A reagent dispenser needs one piece that joins its air pump, two changeover valves, relief valve, pressure sensor and bottle line, at up to 1 bar and 2.5 L/min; 300 a year. Taking the middle of its seat on a vertical wall as datum, M3 nuts lie at x ±17 mm, a 12 mm wall hole for the bottle line's M5 fitting at x 5, and the pump's two ports face its left side, 12 mm off the wall at heights ±7. Each valve, 26 × 12 mm and 16 mm high, has ports at −5 (vent), 0 (pump) and +5 (bottle) and M2 screws at ±10; the other fittings are M5 with 4 mm stubs, and a hood leaves 41 mm in front of the wall and 37 mm below the datum for block, valves and the 14 mm relief valve.

The job is a small air circuit with few joints to leak. I mill one block of aluminium 6061-T6, 44 × 36 × 22 mm, and drill every passage into it. With 16 mm valves on its front it stands 38 mm off the wall, 3 mm inside the hood.

The valves sit one above the other at ±7 mm, level with the pump's ports. A 2.8 mm bore runs in from each pump port to its valve's middle port. One vertical bore behind the −5 ports opens at the top as the vent. Another joins the +5 ports and ends below in the relief valve's thread, with side bores to the bottle line and the sensor. Every bore starts at a fitting, a valve port or the open vent, so none needs a plug.

The narrowest passages are 1.8 mm. At 2.5 L/min air runs through them at 16 m/s, which costs about 1 kPa. M5 threads are 6 mm deep for the 4 mm stubs.

CAD program (build123d, mm):

```python
"""Air block. Its origin is the middle of the face on the chassis. Each valve joins a side of the pump to the vent (-x) or the bottle (+x)."""

from build123d import *

X, Y, Z = Vector(1, 0, 0), Vector(0, 1, 0), Vector(0, 0, 1)
CUT = Mode.SUBTRACT
PITCH = {2: 0.4, 3: 0.5, 4: 0.7, 5: 0.8, 6.35: 0.907}
CORE = {2: 1.6, 3: 2.5, 4: 3.3, 5: 4.2, 6.35: 5.5}
CLEAR = {2: 2.4, 3: 3.4, 4: 4.5, 5: 5.5}
AIR_HALF = 22
AIR_D = 22
AIR_H = 36
AIR_ROWS = (-7, 7)
AIR_PORT = 5
AIR_AXIS = -12
AIR_SCREWS = (-17, 17)


def outline(points):
    """A face through (x, y) or (x, y, corner radius)."""
    with BuildSketch() as sketch:
        Polygon(*[p[:2] for p in points], align=None)
        for x, y, radius in (p for p in points if len(p) == 3 and p[2]):
            fillet(sketch.vertices().sort_by_distance((x, y, 0))[0], radius)
    return sketch.sketch


def slab(points, start, end, plane=Plane.XY, taper=0, mode=Mode.ADD):
    """An outline drawn at start and extruded to end, along the plane's normal."""
    face = (plane.offset(start) * (outline(points) if isinstance(points, list) else points)).face()
    way = plane.z_dir * (end - start)
    face = face if face.normal_at().dot(way) > 0 else -face
    add(extrude(face, way.length, taper=taper, mode=Mode.PRIVATE), mode=mode)


def block(x0, x1, y0, y1, z0, z1, r=0, **how):
    slab([(x0, y0, r), (x1, y0, r), (x1, y1, r), (x0, y1, r)], z0, z1, **how)


def pad(w, l, z0, z1, r=0, at=(0, 0), **how):
    block(at[0] - w / 2, at[0] + w / 2, at[1] - l / 2, at[1] + l / 2, z0, z1, r, **how)


def rods(places, way, d, length, mode=Mode.ADD):
    add([Solid.make_cylinder(d / 2, length, Plane(origin=p, z_dir=way)) for p in places], mode=mode)


def holes(places, way, d, depth):
    rods(places, way, d, depth, CUT)


def tapped(places, way, d, depth):
    """Blind threads, drilled two pitches deeper."""
    holes(places, way, d, depth)
    holes(places, way, CORE[d], depth + 2 * PITCH[d])


top = AIR_H / 2
with BuildPart() as part:
    pad(2 * AIR_HALF, AIR_H, 0, AIR_D, 1, plane=Plane.XZ)
    for d, depth in ((CLEAR[3], AIR_D), (6, 1)):
        holes([(u, -AIR_D, 0) for u in AIR_SCREWS], Y, d, depth)
    for z in AIR_ROWS:
        tapped([(-AIR_HALF, AIR_AXIS, z)], X, 5, 6)
        holes([(-AIR_HALF, AIR_AXIS, z)], X, 2.8, AIR_HALF + 1)
        holes([(0, -AIR_D, z), (AIR_PORT, -AIR_D, z)], Y, 1.8, AIR_D + AIR_AXIS)
        holes([(-AIR_PORT, -AIR_D, z)], Y, 1.8, 5)
        tapped([(u, -AIR_D, z) for u in (-10, 10)], Y, 2, 5)
    holes([(-AIR_PORT, 5 - AIR_D, top)], -Z, 2.8, top + 9)
    holes([(AIR_PORT, AIR_AXIS, -top)], Z, 2.8, top + 9)
    tapped([(AIR_PORT, AIR_AXIS, -top)], Z, 5, 6)  # relief valve
    tapped([(AIR_PORT, 0, 0)], -Y, 5, 6)  # to the bottle
    holes([(AIR_PORT, 0, 0)], -Y, 1.8, -AIR_AXIS)
    tapped([(AIR_HALF, AIR_AXIS, AIR_ROWS[0])], -X, 5, 6)  # pressure sensor
    holes([(AIR_HALF, AIR_AXIS, AIR_ROWS[0])], -X, 1.8, AIR_HALF - AIR_PORT)

result = part.part
```
